Under each wing of a UAV hangs a boom with two lift rotors. A square tube inside carries all the thrust; this part is the left half of the fairing round it. Datum: the tube's axis; y aft, z up.
- Tube 31.75 mm square, from y -1,135 to 835.
- Motors 107 mm across, under the tube at y -1,100 and 800. Rotors mount at z -122 and sweep below.
- Electronics and a 64 mm wide battery lie on the tube, up to z 52.
- Removable lids on top: one from the nose to about y -648, one from y 180 to about y 893. Between them the wing's underside passes.
- Cooling scoops feed air in below at y -73 and 147.
- Air loads at 100 km/h, rain, sun. As light as possible.
- 120 a year.

It carries only air, so I keep the wall at 1 mm and vacuum-form it in ASA, which stands sunlight and forms at this length on a cheap tool. Splitting the boom upright along its middle leaves each half open on one side, and 2° of draft in the sections lets it off the tool.

The shape is a slim beam, at most 48 mm to each side and 2,147 mm long, with a swelling round each motor. Both swellings are cut open at z -104, about 18 mm above the rotors' mounting face, so the blades pass below the rim. The top is routed along the lids' seams and to the wing's curve, with 1 mm of gap.

Two 10 mm holes under the scoops are centred 8 mm off the centre joint, which stays whole for its glue. A 4 mm hole at y -190 drains water. Two 5 mm holes pierce the side at y -53.

The part in build123d (millimetres):

```python
"""Lift boom left half."""

import math
from bisect import bisect
from collections import namedtuple
from functools import cache
from build123d import *

SEAM = 0.09  # half the glue line between two half shells
COVER_GAP = 1
PITCH = {3: 0.5, 4: 0.7, 5: 0.8, 6: 1, 8: 1.25, 10: 1.5, 12: 1}
MOULD_DRAFT = 2
WING_Y, WING_Z, INCIDENCE, CHORD, SKIN = 1070, 740, 5, 420, 1
WING = Location((0, WING_Y, WING_Z), (-INCIDENCE, 0, 0))
Foil = namedtuple("Foil", "upper lower aim chord hinge")
EDGE = SKIN + SEAM  # half the trailing edge
WING_FOIL = Foil(((19, 50), (90, 20), (280, 17), (660, None)), ((11, 65), (87, 22), (750, None)), (CHORD, EDGE), CHORD, 318)  # close to NACA 4415
LIFT_X, LIFT_Y, LIFT_Z, LIFT_TILT, LIFT_WALL = 1135, 1313, 632, 1.2, 1
ROTORS_Y = -150
BEAM = ((-1212, 0, -44, -44, -44, 2, 2), (-1160, 33, -68, 18, -32, 2, 2), (-1060, 45, -58, 64, -8, 2.2, 2.3), (-800, 47, -42, 83, 14, 2.7, 3.1), (-500, 45, -32, 87, 26, 3.5, 4),
        (-180, 45, -26, 92, 31, 4, 4), (230, 44, -23, 79, 28, 3.8, 4), (600, 41, -21, 62, 20, 3.3, 4), (760, 39, -20, 51, 14, 3.2, 3.7), (885, 31, -22, 30, 2, 2.5, 2.6), (935, 0, -6, -6, -6, 2, 2))
FRONT_NACELLE = ((-1192, 0, -52, -52, -52, 2, 2), (-1130, 66, -136, -10, -50, 2.2, 2.5), (-1040, 84, -161, 2, -50, 2.3, 2.8), (-900, 76, -146, 4, -48, 2.3, 2.6), (-780, 54, -108, 0, -42, 2.2, 2.3), (-660, 0, -18, -18, -18, 2, 2))
REAR_NACELLE = ((510, 0, -10, -10, -10, 2, 2), (620, 30, -62, 0, -26, 2, 2), (720, 54, -112, 6, -38, 2.2, 2.3), (840, 74, -160, 8, -46, 2.4, 2.7), (900, 57, -134, 6, -42, 2.2, 2.5), (928, 0, -14, -14, -14, 2, 2))
NACELLE_RIM = -104
HOOD, HOOD_Y = Location((0, -1210, -40), (12.5, 0, 0)), (-50, 620)  # on the nose cover's seam
DECK, DECK_L = Location((0, 180, 56), (-2.3, 0, 0)), 760  # on the battery cover's seam
SCOOPS_Y = (-73, 147)
VENT_D = 10
LIFT_SIDE_HOLES, LIFT_DRAIN_Y = ((-53, 46), (-53, 19)), -190
X = Vector(1, 0, 0)
Y = Vector(0, 1, 0)
Z = Vector(0, 0, 1)


def sin(a): return math.sin(math.radians(a))


def cos(a): return math.cos(math.radians(a))


def tan(a): return math.tan(math.radians(a))


def spot(frame, *p): return (frame * Pos(*p)).position


def way(frame, v): return spot(frame, v) - frame.position


Bore = namedtuple("Bore", "at along d depth thread sink", defaults=(0, 0))  # depth: to the drill's shoulder; thread: the tapped length; sink: the chamfer at its mouth


def drill(bores, lead=3):
    """Cuts the holes out of the piece that is being built."""
    for b in bores:
        mouth = Plane(b.at - b.along * lead, z_dir=b.along)
        add(Solid.make_cylinder(b.d / 2, lead + (b.thread or b.depth), mouth), mode=Mode.SUBTRACT)
        if b.sink:
            add(Solid.make_cone(b.d / 2 + b.sink + 1, b.d / 2 - 1, b.sink + 2, mouth.offset(lead - 1)), mode=Mode.SUBTRACT)
        if 0 < b.thread < b.depth:
            r = (b.d - PITCH[b.d]) / 2
            add(Solid.make_cylinder(r, lead + b.depth, mouth) + Solid.make_cone(r, 0, r / tan(59), mouth.offset(lead + b.depth)), mode=Mode.SUBTRACT)


def spread(rows, y):
    """A measure along the body that stays smooth round its closed ends."""
    t = min(max((y - rows[0][0]) / (rows[-1][0] - rows[0][0]), 0), 1)
    return math.sqrt(t) if rows[-1][1] else math.acos(1 - 2 * t) / math.pi


@cache
def battens(rows):
    """The natural splines through the rows: their knots, and their curvature there."""
    us, bends = [spread(rows, r[0]) for r in rows], []
    for column in list(zip(*rows))[1:]:
        sweep = [(0, 0)]
        for k in range(1, len(us) - 1):
            a, b = us[k] - us[k - 1], us[k + 1] - us[k]
            pivot = 2 * (a + b) - a * sweep[-1][0]
            sweep.append((b / pivot, (6 * ((column[k + 1] - column[k]) / b - (column[k] - column[k - 1]) / a) - a * sweep[-1][1]) / pivot))
        bend = [0]
        for c, d in reversed(sweep):
            bend.insert(0, d - c * bend[0])
        bends.append(bend)
    return us, bends


def station(rows, u):
    us, bends = battens(rows)
    k = min(max(bisect(us, u) - 1, 0), len(us) - 2)
    h = us[k + 1] - us[k]
    t = (u - us[k]) / h
    y = rows[0][0] + (rows[-1][0] - rows[0][0]) * (u * u if rows[-1][1] else (1 - math.cos(math.pi * u)) / 2)
    return y, *((1 - t) * a + t * b - h * h / 6 * t * (1 - t) * ((2 - t) * m[k] + (1 + t) * m[k + 1]) for a, b, m in zip(rows[k][1:], rows[k + 1][1:], bends))


def outer_point(rows, u, angle):
    y, half, keel, crown, mid, above, below = station(rows, u)
    n, high = (above, crown - mid) if angle >= 0 else (below, mid - keel)
    r = (abs(cos(angle)) ** n + abs(sin(angle)) ** n) ** (-1 / n)
    x = half * r * cos(angle)
    return Vector(x, y, mid + (high - tan(MOULD_DRAFT) * x) * r * sin(angle))


def normal_at(rows, u, angle):
    along = outer_point(rows, u + 1e-4, angle) - outer_point(rows, u - 1e-4, angle)
    return along.cross(outer_point(rows, u, angle + 0.02) - outer_point(rows, u, angle - 0.02)).normalized()


def skin_point(rows, u, angle, wall=0):
    """On the left half, from -90 at the keel to 90 at the crown, and so far under the outside."""
    return outer_point(rows, u, angle) - normal_at(rows, u, angle) * wall if wall else outer_point(rows, u, angle)


def root_of(f, low, high, steps=20):
    for _ in range(steps):
        middle = (low + high) / 2
        low, high = (low, middle) if f(middle) > 0 else (middle, high)
    return (low + high) / 2


def half_section(rows, y, wall, count=20):
    points, inside = [], lambda u: min(max(u, 0.002), 1.01 if rows[-1][1] else 0.998)
    for k in range(count + 1):
        angle, u = 180 * k / count - 90, inside(spread(rows, y))
        for _ in range(5 if wall else 0):
            here = skin_point(rows, u, angle, wall).Y
            u = inside(u + (y - here) * 1e-4 / (skin_point(rows, u + 1e-4, angle, wall).Y - here))
        p = skin_point(rows, u, angle, wall)
        points.append(Vector(p.X if 0 < k < count else 0, y, p.Z))
    return points


def flank_through(points, side=1):
    points = [Vector(side * p.X, p.Y, p.Z) for p in points]
    ends = [Vector(side * s * abs(b.X - a.X), 0, abs(b.X - a.X) * tan(MOULD_DRAFT)) for s, a, b in ((1, *points[:2]), (-1, *points[-2:]))]
    return Edge.make_spline(points, ends, parameters=list(range(len(points))), scale=False)


def section(rows, y, wall, half=False):
    points = half_section(rows, y, wall)
    return Wire([flank_through(points), Edge.make_line(points[-1], points[0]) if half else flank_through(points, -1)])


@cache
def body(rows, wall=0, half=True, count=40):
    """The smooth solid through the rows, or the room inside a wall; half: only its left half."""
    blunt = 3 + max(wall, 0)  # the half width at which a closed end is cut off
    tip = blunt / (station(rows, 0.01)[1] * 100), rows[-1][1] or blunt / (station(rows, 0.99)[1] * 100)
    last = 1 if rows[-1][1] else 1 - tip[1]
    ys = [skin_point(rows, tip[0] + (last - tip[0]) * k / count, 0, wall).Y for k in range(count + 1)]
    return Solid.make_loft([section(rows, y, wall, half) for y in (ys[:-1] + [rows[-1][0]] if rows[-1][1] else ys)])


def seat(rows, y, z=None, x=None, side=1):
    """The place on the outside at y, and at height z or under the belly at x; its z axis points outward."""
    u = spread(rows, y)
    angle = root_of(lambda a: outer_point(rows, u, a).Z - z, -90, 90) if x is None else root_of(lambda a: outer_point(rows, u, a).X - x, -90, 0)
    p, n = outer_point(rows, u, angle), normal_at(rows, u, angle)
    n = Vector(side * n.X, n.Y, n.Z)
    return Plane(Vector(side * p.X, p.Y, p.Z), x_dir=Y - n * n.Y, z_dir=n).location


def skin_hole(place, d, depth=6): return Bore(place.position, -way(place, Z), d, depth)


def prism(line, *closing, reach=300):
    """What lies inside a line on the plane x = 0, closed through further corners, on both sides."""
    line = Wire(line)
    ends = [line @ 1, *closing, line @ 0]
    face = Face(Wire([*line.edges(), *(Edge.make_line(a, b) for a, b in zip(ends, ends[1:]))]))
    return Solid.extrude(face.moved(Pos(-reach, 0, 0)), X * 2 * reach)


def flank(foil, side, inset=0, until=None):
    """The edges of the upper (1) or lower (-1) flank on the plane x = 0, from the nose to y = until."""
    at = lambda r, a: Vector(0, centre[0] - r * cos(a), side * (centre[1] + r * sin(a)))
    edges, turned, centre, radius = [], 0, (0, SEAM), 0
    for r, angle in foil.upper if side > 0 else foil.lower:
        centre, radius = (centre[0] + (r - radius) * cos(turned), centre[1] - (r - radius) * sin(turned)), r
        if angle is None:  # as far as the straight that leaves it for the aim
            dy, dz = foil.aim[0] - centre[0], foil.aim[1] - centre[1]
            angle = 180 - math.degrees(math.atan2(dz, dy) + math.acos(r / math.hypot(dy, dz))) - turned
        edges.append(Edge.make_three_point_arc(*(at(r - inset, turned + angle * k / 2) for k in range(3))))
        turned += angle
    start, run = at(radius - inset, turned), Vector(0, foil.aim[0], side * foil.aim[1]) - at(radius, turned)
    return [*edges, Edge.make_line(start, start + run * (((until or foil.aim[0]) - start.Y) / run.Y))]


def lift_frame(side): return Location((side * LIFT_X, LIFT_Y, LIFT_Z), (-LIFT_TILT, 0, 0))


WING_IN_LIFT = lift_frame(0).inverse() * WING


@cache
def lift_body(wall=0):
    return body(BEAM, wall, False, 44) + body(FRONT_NACELLE, wall, False, 20) + body(REAR_NACELLE, wall, False, 20)


def hood_line(): return Wire([Edge.make_line(*(spot(HOOD, 0, y, -COVER_GAP) for y in HOOD_Y))])


def saddle_line(radius=3.3):
    """Under the wing, down behind its trailing edge, and along the battery cover's seam."""
    edges = [e.moved(DECK.inverse() * WING_IN_LIFT) for e in flank(WING_FOIL, -1, -COVER_GAP, CHORD + 5.8)[1:]]
    top = edges[-1] @ 1
    with BuildLine() as seam:
        FilletPolyline(top, (0, top.Y, -COVER_GAP), (0, DECK_L, -COVER_GAP), radius=radius)
    return Wire([*edges, *seam.edges()]).moved(DECK)


def belly_z(y): return station(BEAM, spread(BEAM, y))[2]


def lift_half_holes(side):
    under = [Bore(Vector(side * (VENT_D / 2 + 3), y, belly_z(y)), Z, d, 5) for y, d in (*((y, VENT_D) for y in SCOOPS_Y), (LIFT_DRAIN_Y, 4))]
    return under + [skin_hole(seat(BEAM, y, z, side=side), 5, 4) for y, z in LIFT_SIDE_HOLES]


@cache
def lift_shell():
    with BuildPart() as half:
        add(lift_body())
        with Locations((SEAM, ROTORS_Y, NACELLE_RIM)):
            Box(100, 2400, 200, align=(Align.MIN, Align.CENTER, Align.MIN), mode=Mode.INTERSECT)
        add(lift_body(LIFT_WALL), mode=Mode.SUBTRACT)
        add(prism(hood_line(), *(spot(HOOD, 0, y, 150) for y in HOOD_Y[::-1])), mode=Mode.SUBTRACT)
        add(prism(saddle_line(), spot(DECK, 0, DECK_L, 150), spot(WING_IN_LIFT, 0, 0, 60)), mode=Mode.SUBTRACT)
        drill(lift_half_holes(1))
    return half.part


side = 1

with BuildPart() as half:
    add(lift_shell() if side > 0 else lift_shell().mirror(Plane.YZ))

result = half.part
```
